The forearm of a reel-lifting arm needs its level member. Measure from the elbow axis (x outward) and the hub's underside (z up).

At the inner end it joins a round upright hub, 120 mm in diameter and 156 mm high. At the outer end it meets a 6 mm plate, 100 × 94 mm, leaning 22.5° outward at the top. Behind that plate an 80 mm square tube goes down at 45°; its centre line starts at x 928, z 69. A 5 mm strip closes the top near that end. Its underside lies on a line that slopes down at 18° from x 725, z 149, then runs level at z 104, with a 13 mm radius between. A hose clip is screwed on top at x 400 with an M5 screw.

Bending is 2.5 kN m at the hub and 0.9 kN m at x 864. Sag tilts the reel, so stiffness counts. One per arm, 150 arms a year.

Bending falls to about a third along the length, so the section may fall too. I use S355 box tube, 100 wide, 120 high and 5 mm thick, with its underside at z 29.

At the hub the section has about 70,000 mm³, and 2.5 kN m gives 36 MPa. That low stress is there for stiffness. From x 725 the top is cut away down to z 104, and the strip closes it again to 80 mm high, which matches the tube beyond. There 0.9 kN m on 42,000 mm³ is 21 MPa.

The tube is sawn, mitred at 22.5° for the plate and notched to 120.2 mm so that it wraps the hub for welding. The inner corner of the cut is rounded to 13 mm to follow the bent strip. One M5 thread on top takes the clip's screw.

The model, in FreeCAD:

```python
"""Beam. Its front is cut down to the height of the knee, and closed by the strip."""

import math
import FreeCAD as App
import Part
from FreeCAD import Vector


def tan(degrees):
    return math.tan(math.radians(degrees))


SLIP = 0.2  # on the diameter, where two pieces are welded or bolted together
HUB_D = 120
HUB_H = 156
FOREARM = 1100
BEAM_TUBE, DROP_TUBE = (100, 120, 5, 10), (80, 80, 5, 10)
BEAM_Z = 29
BEAM_START = 35
RAMP_X, RAMP_TURN, STRIP_T, STRIP_R = 725, 18, 5, 8
KNEE_X = 928
KNEE_TURN = 45
KNEE_Z = BEAM_Z + DROP_TUBE[1] / 2
BEAM_CLIP_X = 400
X = Vector(1, 0, 0)
Y = Vector(0, 1, 0)
Z = Vector(0, 0, 1)


def rounded_bar(start, length, width, height, corner):
    bar = Part.makeBox(length, width, height, start - Y * (width / 2))
    return bar.makeFillet(corner, [e for e in bar.Edges if e.BoundBox.XLength > length / 2])


def box_section(start, length, width, height, wall, corner):
    outer = rounded_bar(start, length, width, height, corner)
    inner = rounded_bar(start + Z * wall, length, width - 2 * wall, height - 2 * wall, corner - wall)
    return outer.cut(inner)


def side_prism(points, width):
    """A profile of (x, z) points, extruded to both sides of the XZ plane."""
    corners = [Vector(x, -width / 2, z) for x, z in points]
    return Part.Face(Part.makePolygon(corners + corners[:1])).extrude(Y * width)


MITRE = KNEE_TURN / 2
BEAM_TOP, STRIP_Z = BEAM_Z + BEAM_TUBE[1], BEAM_Z + DROP_TUBE[1] - STRIP_T
RAMP_END = RAMP_X + (BEAM_TOP - STRIP_Z) / tan(RAMP_TURN)

beam = box_section(Vector(BEAM_START, 0, BEAM_Z), FOREARM, *BEAM_TUBE)

# mitre at the knee
beyond = BEAM_START + FOREARM + 10
knee = side_prism([
    (KNEE_X - KNEE_Z * tan(MITRE), 0),
    (beyond, 0),
    (beyond, HUB_H),
    (KNEE_X + (HUB_H - KNEE_Z) * tan(MITRE), HUB_H),
], 2 * BEAM_TUBE[0])
beam = beam.cut(knee)

# ramp and step down to the strip
step = side_prism(
    [(RAMP_X, BEAM_TOP), (RAMP_END, STRIP_Z), (FOREARM, STRIP_Z), (FOREARM, BEAM_TOP)],
    2 * BEAM_TUBE[0],
)
bend = Vector(RAMP_END, 0, STRIP_Z)
step = step.makeFillet(
    STRIP_R + STRIP_T,
    [e for e in step.Edges if e.CenterOfMass.distanceToPoint(bend) < 0.01],
)
beam = beam.cut(step)

# the hub's seam is turned away from the beam
hub = Part.makeCylinder((HUB_D + SLIP) / 2, HUB_H)
hub.rotate(Vector(0, 0, 0), Z, 180)
beam = beam.cut(hub)

clip_hole = Part.makeCylinder(5 / 2, BEAM_TUBE[2], Vector(BEAM_CLIP_X, 0, BEAM_TOP - BEAM_TUBE[2]))
beam = beam.cut(clip_hole)

result = beam
Part.show(result)
```
